This housing tilts in a robot's fork (axis J5, along x) and carries the turning tool flange (J6, pointing forward). Datum: where the axes cross.

- The fork's cheeks are 64 mm to the right and 65 to the left at J5, and 57 either side from 52 mm behind it.
- Right: J5's reducer drives the housing by a 44 mm output at x = 42, with six M4 threads on a 26 mm circle. Its fixed 62 mm case surrounds that output, and the case's 80 mm flange begins at x = 54.
- Left: J6's reducer, 62 mm barrel, flange seated at x = −54, six M3 screws on 71 mm. Its bevel pinion, 56 mm in diameter, reaches in to x = −29.
- Ahead: greased bevel gears sweep 76 mm in diameter from 21 mm on; a bearing, 86 x 8 mm, has its shoulder at 51. A cap with M4 screws on 86 x 78 mm clamps the bearing.
- A seal, 40 x 47 x 4 mm, closes the gear room's rear, its front 22 ahead.
- A laser fibre and a gas tube enter from behind through a 50 mm wide way. J5 swings 120° each way bare; with the fibre in, the controller holds it to 10 to 105° down, for the fibre's least bend.
- Mastering: with J5 at 90° up, a 4 mm pin through the right cheek, 39 mm behind J5 and 39 above it, enters the housing's right face.
- Peak torque 29 N·m about J5; 150 a year.

Bearing, reducer and gear seats must be square to each other, so I mill the housing from one block of 6061. At 107 mm wide it passes between the cheeks.

A 50 mm slot, open above, below and behind, lets fibre and gas tube swing with J5. Walls of 3 mm part it from the gear room and from J6's reducer.

J5's six screws are hard to reach: their heads are sunk in the slot's right wall. A 36 mm hole in the left wall lets a key come straight across, past a head circle of 26 + 7 = 33 mm. A cap closes that hole before J6's reducer goes in.

The front face is at 57.7 mm, so the bearing stands 1.3 mm proud and the front cap presses on its ring. The bearing and J6 seats have O-ring rebates, and a small boss holds the inner seal. Two M6 ports, above and below, fill and vent the gear room.

CAD program (CadQuery, mm):

```python
"""Wrist body. The origin is where J5 and J6 cross; forward is -y, up is +z, and right is +x, as seen from the front."""

import math
import cadquery as cq

PITCH = {3: 0.5, 4: 0.7}
CLEARANCE = {4: 4.5}
TAP_DRILL = {3: 2.5, 4: 3.3}
COUNTERBORE = {4: 8}
LEAD = 0.5  # lead-in chamfer
REBATE = 4
REBATE_DEPTH = 1.15

WRIST_ZERO_D = 4
ZERO_DEPTH = 6
J5_ZERO_R = 55
J5_ZERO_ANGLE = 45
HOLLOW = 50  # width of the slot for fibre and gas tube
WRIST_X, WRIST_HUB_D, WRIST_H, WRIST_FRONT_Y, WRIST_SLOT_Y, WRIST_WALL = (-54, 53), 90, 100, -58, -16, 3
WRIST_UNIT_BODY = 62
WRIST_OUTPUT_D = 44
WRIST_UNIT_X = 42
WRIST_ACCESS_D = 36
BEVEL_ROOM_D = 79
J6_BEARING = (70, 86, 8)
J6_BEARING_Y = -51
J6_INNER_SEAL = (40, 47, 4)
J6_SEAL_BOSS = (52, -22)
J6_GREASE_Y, CLAMPING_GAP = -36, 0.3  # the cap bears on the bearing's outer ring, not on the body


def turned(profile, axis):
    """A solid turned from corners in the XY plane about the given axis."""
    return cq.Workplane("XY").polyline(profile).close().revolve(360, (0, 0), axis)


def blind_hole(d, depth, core, deep):
    """A finished hole along +z, with its pilot drill and drill point."""
    tip = deep + core / 2 * math.tan(math.radians(20))
    profile = [(0, -0.5), (d / 2, -0.5), (d / 2, depth), (core / 2, depth), (core / 2, deep), (0, tip)]
    return cq.Workplane("XZ").polyline(profile).close().revolve(360, (0, 0), (0, 1)).val()


def tapped(size, depth):
    return blind_hole(size, depth, TAP_DRILL[size], depth + 3 * PITCH[size])


def drill(places, hole):
    return places.eachpoint(lambda loc: hole.moved(loc), True)


WRIST_FACE_Y = WRIST_FRONT_Y + CLAMPING_GAP
BEVEL_ROOM_X, BEVEL_ROOM_Y = -HOLLOW / 2 - WRIST_WALL, WRIST_SLOT_Y - WRIST_WALL

# Hub and front face, joined by tangents
hub_r = WRIST_HUB_D / 2
tangent_angle = math.atan2(WRIST_H / 2, WRIST_FACE_Y) - math.acos(hub_r / math.hypot(WRIST_FACE_Y, WRIST_H / 2))
tangent_y, tangent_z = hub_r * math.cos(tangent_angle), hub_r * math.sin(tangent_angle)
wrist = (
    cq.Workplane("YZ", origin=(WRIST_X[0], 0, 0))
    .moveTo(tangent_y, tangent_z)
    .lineTo(WRIST_FACE_Y, WRIST_H / 2)
    .lineTo(WRIST_FACE_Y, -WRIST_H / 2)
    .lineTo(tangent_y, -tangent_z)
    .threePointArc((hub_r, 0), (tangent_y, tangent_z))
    .close()
    .extrude(WRIST_X[1] - WRIST_X[0])
)

# Slot for fibre and gas tube
slot = cq.Workplane("XY", origin=(0, WRIST_SLOT_Y, 0)).box(
    HOLLOW, WRIST_HUB_D - WRIST_SLOT_Y, 2 * WRIST_H, centered=(True, False, True)
)
wrist = wrist.cut(slot)

# J6 bearing seat, bevel room and inner seal in its boss
bearing_r, seal_r = J6_BEARING[1] / 2, J6_INNER_SEAL[1] / 2
bearing_mouth = WRIST_FRONT_Y + REBATE_DEPTH
boss_r, boss_y = J6_SEAL_BOSS[0] / 2, J6_SEAL_BOSS[1]
seal_bore_r = J6_INNER_SEAL[0] / 2 + 1
j6_bore = turned(
    [
        (0, WRIST_FRONT_Y - 1),
        (bearing_r + REBATE / 2, WRIST_FRONT_Y - 1),
        (bearing_r + REBATE / 2, bearing_mouth),
        (bearing_r + LEAD, bearing_mouth),
        (bearing_r, bearing_mouth + LEAD),
        (bearing_r, J6_BEARING_Y),
        (BEVEL_ROOM_D / 2, J6_BEARING_Y),
        (BEVEL_ROOM_D / 2, BEVEL_ROOM_Y),
        (boss_r, BEVEL_ROOM_Y),
        (boss_r, boss_y),
        (seal_r + LEAD, boss_y),
        (seal_r, boss_y + LEAD),
        (seal_r, boss_y + J6_INNER_SEAL[2]),
        (seal_bore_r, boss_y + J6_INNER_SEAL[2]),
        (seal_bore_r, WRIST_SLOT_Y),
        (0, WRIST_SLOT_Y),
    ],
    (0, 1),
)
wrist = wrist.cut(j6_bore)

# Seat of the J6 unit, with access to the J5 screws
unit_r = WRIST_UNIT_BODY / 2
unit_mouth = WRIST_X[0] + REBATE_DEPTH
unit_bore = turned(
    [
        (WRIST_X[0] - 1, 0),
        (WRIST_X[0] - 1, unit_r + REBATE / 2),
        (unit_mouth, unit_r + REBATE / 2),
        (unit_mouth, unit_r + LEAD),
        (unit_mouth + LEAD, unit_r),
        (BEVEL_ROOM_X, unit_r),
        (BEVEL_ROOM_X, WRIST_ACCESS_D / 2),
        (-HOLLOW / 2, WRIST_ACCESS_D / 2),
        (-HOLLOW / 2, 0),
    ],
    (1, 0),
)
wrist = wrist.cut(unit_bore)

# Seat on the J5 output
output_r = WRIST_OUTPUT_D / 2
output_bore = turned(
    [
        (WRIST_UNIT_X, 0),
        (WRIST_UNIT_X, output_r),
        (WRIST_UNIT_X + 2 - LEAD, output_r),
        (WRIST_UNIT_X + 2, output_r + LEAD),
        (WRIST_UNIT_X + 2, unit_r + 1),
        (WRIST_UNIT_X + 14, unit_r + 1),
        (WRIST_UNIT_X + 14, 0),
    ],
    (1, 0),
)
wrist = wrist.cut(output_bore)

# J5 output screws, counterbored from the slot
j5_places = cq.Workplane("YZ", origin=(HOLLOW / 2, 0, 0)).polarArray(13, 30, 360, 6)
wrist = wrist.cut(j5_places.circle(COUNTERBORE[4] / 2).extrude(9))
wrist = wrist.cut(j5_places.circle(CLEARANCE[4] / 2).extrude(WRIST_UNIT_X - HOLLOW / 2 + 0.5))

# J6 case screws
j6_places = cq.Workplane("YZ", origin=(WRIST_X[0], 0, 0)).polarArray(35.5, 0, 360, 6)
wrist = wrist.cut(drill(j6_places, tapped(3, 7)))

# Cap screws
cap_places = cq.Workplane("ZX", origin=(0, WRIST_FACE_Y, 0)).rarray(78, 86, 2, 2)
wrist = wrist.cut(drill(cap_places, tapped(4, 10)))

# Grease holes, M6, above and below the bevel room
wrist = wrist.cut(cq.Workplane("XY").center(0, J6_GREASE_Y).circle(3).extrude(WRIST_H / 2 + 1, both=True))

# J5 zero pin hole
zero_angle = math.radians(J5_ZERO_ANGLE + 90)
zero_y, zero_z = J5_ZERO_R * math.cos(zero_angle), J5_ZERO_R * math.sin(zero_angle)
zero_place = cq.Workplane(cq.Plane((WRIST_X[1], zero_y, zero_z), (0, 1, 0), (-1, 0, 0))).pushPoints([(0, 0)])
wrist = wrist.cut(drill(zero_place, blind_hole(WRIST_ZERO_D, ZERO_DEPTH, WRIST_ZERO_D - 0.2, ZERO_DEPTH + 1.5)))

result = wrist
```
